When a user changes the filter of a pipette controller, its upper spigot is pulled out of this part, which stays behind and seals again on the next one. The datum is the mouth of a rigid cup above, 8.6 mm wide just inside it, 8.4 mm at its floor and 9 mm deep; a fixed floor with a 6 mm hole lies 2.1 mm below the mouth. The spigot is a male Luer slip, 3.96 mm at its tip with a 6% taper and 9 mm long, and starts 3.6 mm below the mouth; it must come free with clearly less than the 25 N that holds the filter's other end, yet stay tight at 10 kPa of suction. Fifty thousand a year are needed.

The part must hold harder outside than inside. Silicone, moulded 9 mm across, is squeezed by 0.4 to 0.5 mm in the cup along 2.7 mm of its 4 mm length, between the flare of the cup's mouth and the chamfer at its own upper end. A 12 mm flange, 1.5 mm thick, lies between the cup's mouth and the floor, so the spigot can neither pull the socket out nor push it in.

In the bore, mainly a short band grips the spigot: 3.6 mm wide and 1.4 mm long, where the Luer measures 4.2 to 4.3 mm. That is a stretch of about 19%, enough to seal, and the short length keeps the pull low. I estimate 11 N, to be tested, since it rests on the friction of the rubber.

The bore widens below the band to lead the spigot in, and again above it. The mould's pins meet in the lower lead-in, so no flash lies on the sealing band.

The part in FreeCAD (millimetres):

```python
"""Filter socket, upright, from the underside of its flange; the cup's mouth is at Z = 1.5. Squeezed into the cup, its flange over the fixed floor; a band in its bore seals on the filter's male Luer"""

import FreeCAD as App
import Part
from FreeCAD import Vector

FLOOR_BORE = 6
LEDGE = 1.5
SOCKET_D, SOCKET_L, SOCKET_FLANGE, SOCKET_BORE, SOCKET_BAND, LEAD_IN = 9, 4, 1.5, 3.6, 1.4, 0.8


def turned(*outline):
    """The solid of revolution about Z of an outline of (r, z)."""
    points = [Vector(r, 0, z) for r, z in outline]
    section = Part.Face(Part.makePolygon(points + points[:1]))
    return section.revolve(Vector(0, 0, 0), Vector(0, 0, 1), 360)


r, bore, band, top = SOCKET_D / 2, SOCKET_BORE / 2, LEAD_IN + SOCKET_BAND, SOCKET_FLANGE + SOCKET_L
socket = turned((FLOOR_BORE / 2, 0), (r + LEDGE, 0), (r + LEDGE, SOCKET_FLANGE), (r, SOCKET_FLANGE), (r, top - LEAD_IN), (r - LEAD_IN, top),
                (bore + LEAD_IN, top), (bore + LEAD_IN / 2, band + LEAD_IN), (bore, band), (bore, LEAD_IN))

result = socket
Part.show(result)
```
